Datum: the middle of the elbow's axis; x outward along it, y to the rear, z up the arm.
- Job: the lower end of a robot's left upper arm, in which the forearm swings from straight to 90 degrees forward.
- Above: a cuff's 2 mm flange, from z = 65, then the arm tube, with bosses for 3.5 mm screws at (±12, ±31).
- Forearm hub: between x = -26 and 27. At x = 27 its servo's horn, 21 mm across, has four M3 threads on a 16 mm circle. At x = -26 a bearing takes an axle with a 17.5 mm body and a 35 mm flange, which three 2.9 mm screws on a 27 mm circle hold to the fork.
- The hub has a groove from x = -8 to -4, with its floor at radius 24 and its rims at 33 on the -x side and 31 on the other. With the arm straight, it is blocked below z = -4.5, out to radius 31.
- A lead with a 10.5 mm plug comes down at (-19.5, 3).
- Outside: a cap sits in a ring groove in each cheek. Its M4 screw goes into an insert in the +x cheek, and into the axle on the other side.
- Front: a plate of 36 x 10 x 2 mm, on two 2.2 mm screws at x = ±9, z = 39. It takes no load from the stop.
- Peak torque 4.7 N m. It must stop the forearm with no power.
- 20 a year; guests can touch it.

Two cheeks, a collar, a hard stop, a cover and a cable way all meet here, so I print them as one piece in PA12.

The cheeks are 94 mm discs, 12 mm thick, with 54 mm between them. One is screwed to the horn, which slides up into a half-round cradle that centres it. The other has a 17.7 mm bore for the axle, which goes in last, so the hub can enter from below.

A tooth 3 mm thick runs in the hub's groove, where a finger does not fit. It stops the forearm just past 90 degrees, and its end round the back stops it 3 degrees past straight. At peak torque it takes 4.7 / 0.028 = 170 N on about 3 x 6 mm, or 9 MPa.

A 2.5 mm shroud covers the joint behind, down to 20 mm below the axis. The lead's way is 12 mm, so that its plug passes. Four screws go up through the collar from below, with their heads sunk. The rear two need 7.6 mm holes in the shroud, for the screws and their driver.

CAD program (FreeCAD, mm):

```python
"""Left elbow fork."""

import math
import FreeCAD as App
import Part
from FreeCAD import Vector

LEAD_IN = 0.6
HORN_D = 21
HORN_PCD = 16
PRINT_WALL = 2.5
UPPER_ARM_L = 231
CUFF_LOW = -166
FORK_SCREWS = (24, 62)
COLLAR_R, COLLAR_LOW = 40, 45
CHEEK_R = 47
CHEEK_IN = 27
CHEEK_OUT = 39
CAP_SEAT_X = 42.5
SHROUD_R, SHROUD_LOW = 43.5, -20
AXLE_BODY_D = 17.5
AXLE_FLANGE_D = 35
AXLE_SEAT_X = 35.5
AXLE_PCD = 27
HORN_SCREW_X = 34
CRADLE_H = 2
ARM_WAY_D = 12
ELBOW_WAY = (-19.5, 3)
STOP_PLATE = (36, 11, 2)
STOP_PLATE_SCREWS = 18
HUB_CONE_Z = -38.5
HUB_GROOVE = (-8, -4, 24)
UPPER_PLATE_Y = 4
HUB_STOP_Z = -4.5
ELBOW_BACK_STOP = 3  # degrees past straight
CLEAR = {2: 2.4, 2.2: 2.6, 2.9: 3.4, 3: 3.4, 3.5: 4, 4: 4.5, 5: 5.5, 6: 6.6, 8: 9}
PILOT = {2.2: 1.7, 2.9: 2.3, 3.5: 2.7}  # for thread-forming screws in plastic
INSERT_D, INSERT_L = 5, 6  # heat-set insert M4
X, Y, Z = Vector(1, 0, 0), Vector(0, 1, 0), Vector(0, 0, 1)


def join(part, shape):
    return part.fuse(shape).removeSplitter()


def pad(x, y, z):
    """A block between two values on each axis."""
    return Part.makeBox(*(abs(b - a) for a, b in (x, y, z)), Vector(min(x), min(y), min(z)))


def rod(start, way, d, length):
    return Part.makeCylinder(d / 2, length, Vector(*start), way)


def bore(part, starts, way, d, depth):
    """The part with flat-bottomed holes from these points."""
    return part.cut([rod(start, way, d, depth) for start in starts])


def led_bore(part, start, way, d, depth):
    """The part with a flat-bottomed hole with a lead-in at its mouth."""
    r = d / 2
    start = Vector(*start)
    mouth = Part.makeCone(r + LEAD_IN, r, LEAD_IN, start, way)
    hole = Part.makeCylinder(r, depth - LEAD_IN, start + way * LEAD_IN, way)
    return part.cut(mouth.fuse(hole))


def disc(r, a, b):
    """A disc about the x axis between two values of x."""
    return Part.makeCylinder(r, abs(b - a), Vector(max(a, b), 0, 0), -X)


def ring(r_in, r_out, a, b):
    """A ring about the x axis between two values of x."""
    return disc(r_out, a, b).cut(disc(r_in, a, b))


def grid(across, along):
    return [(i * across / 2, j * along / 2) for i in (1, -1) for j in (1, -1)]


def circle(d, count, start=0):
    return [(d / 2 * math.cos(a), d / 2 * math.sin(a)) for a in (math.radians(start + 360 * k / count) for k in range(count))]


def horn_and_axle_seats(part):
    """In a fork about the x axis: the horn's screw holes in the +x cheek, the axle's seat in the other."""
    cradle = ring((HORN_D + 0.3) / 2, (HORN_D + 7) / 2, CHEEK_IN - CRADLE_H, CHEEK_IN)
    part = join(part, cradle.common(Part.makeBox(10, 40, 20, Vector(CHEEK_IN - 5, -20, 2))))
    part = bore(part, [(CHEEK_IN, y, z) for y, z in circle(HORN_PCD, 4, 45)], X, CLEAR[3], 20)
    part = bore(part, [(HORN_SCREW_X, y, z) for y, z in circle(HORN_PCD, 4, 45)], X, 6, 20)
    part = bore(part, [(-AXLE_SEAT_X, 0, 0)], -X, AXLE_FLANGE_D + 1, 20)
    part = led_bore(part, (-AXLE_SEAT_X, 0, 0), X, AXLE_BODY_D + 0.2, AXLE_SEAT_X - CHEEK_IN)
    return bore(part, [(-CHEEK_IN, y, z) for y, z in circle(AXLE_PCD, 3, 30)], -X, PILOT[2.9], 20)


def stop_plate_z(upper):
    return COLLAR_LOW - STOP_PLATE[1] / 2 - 0.5 if upper else HUB_CONE_Z + STOP_PLATE[1] / 2 + 0.5


def make_left_elbow_fork():
    """The lower end of the upper arm; the origin lies on the elbow's axis."""
    top = UPPER_ARM_L + CUFF_LOW
    tooth_in, tooth_out, tooth_r = HUB_GROOVE[0] + 0.5, HUB_GROOVE[1] - 0.5, HUB_GROOVE[2] + 1
    collar = rod((0, 0, COLLAR_LOW), Z, 2 * COLLAR_R, top - COLLAR_LOW)
    fork = collar.makeFillet(6, [e for e in collar.Edges if abs(e.CenterOfMass.z - COLLAR_LOW) < 1e-6])
    for s in (1, -1):
        cheek = disc(CHEEK_R, s * CHEEK_IN, s * CHEEK_OUT)
        cheek = cheek.makeFillet(3, [e for e in cheek.Edges if abs(e.CenterOfMass.x - s * CHEEK_IN) < 1e-6])
        fork = join(fork, cheek)
        fork = join(fork, pad((s * CHEEK_IN, s * (CHEEK_IN + 8.5)), (-17, 17), (35, COLLAR_LOW + 8)))
        fork = fork.cut(ring(22, CHEEK_R - 6, s * (CHEEK_OUT - 6), s * CHEEK_OUT))
    fork = join(fork, pad((-13, 13), (-UPPER_PLATE_Y, 14), (COLLAR_LOW - STOP_PLATE[1] - 0.5, COLLAR_LOW + 1)))
    fork = join(fork, pad((tooth_in, tooth_out), (-UPPER_PLATE_Y, 14), (tooth_r, COLLAR_LOW)))
    fork = bore(fork, [(x * STOP_PLATE_SCREWS / 2, -UPPER_PLATE_Y, stop_plate_z(True)) for x in (1, -1)], Y, PILOT[2.2], 7)
    shroud = ring(SHROUD_R - PRINT_WALL, SHROUD_R, -CHEEK_IN - 1, CHEEK_IN + 1)
    fork = join(fork, shroud.common(Part.makeBox(80, 60, 80, Vector(-40, 14, SHROUD_LOW))))  # closes the joint behind
    rib = ring(tooth_r, SHROUD_R - 1, tooth_in, tooth_out)
    fork = join(fork, rib.common(Part.makeBox(80, 60, 80, Vector(-40, 0, HUB_STOP_Z)).rotated(Vector(0, 0, 0), X, ELBOW_BACK_STOP)))
    fork = join(fork, pad((-CHEEK_IN - 1, CHEEK_IN + 1), (13, 16), (37, COLLAR_LOW + 2)))
    fork = bore(fork, [(0, 0, top)], -Z, 48, top - COLLAR_LOW - 4)
    fork = join(fork, rod((CHEEK_OUT, 0, 0), X, 9.6, CAP_SEAT_X - CHEEK_OUT))
    fork = bore(fork, [(CAP_SEAT_X, 0, 0)], -X, INSERT_D, INSERT_L)
    fork = bore(fork, [(CAP_SEAT_X, 0, 0)], -X, CLEAR[4], INSERT_L + 3)
    fork = horn_and_axle_seats(fork)
    fork = bore(fork, [(*ELBOW_WAY, COLLAR_LOW - 1)], Z, ARM_WAY_D, top - COLLAR_LOW + 1)
    fork = bore(fork, [(x, y, top) for x, y in grid(*FORK_SCREWS)], -Z, CLEAR[3.5], 30)
    fork = bore(fork, [(x, y, top - 6) for x, y in grid(*FORK_SCREWS)], -Z, 7.6, 45)
    return fork.removeSplitter()


result = make_left_elbow_fork()
Part.show(result)
```
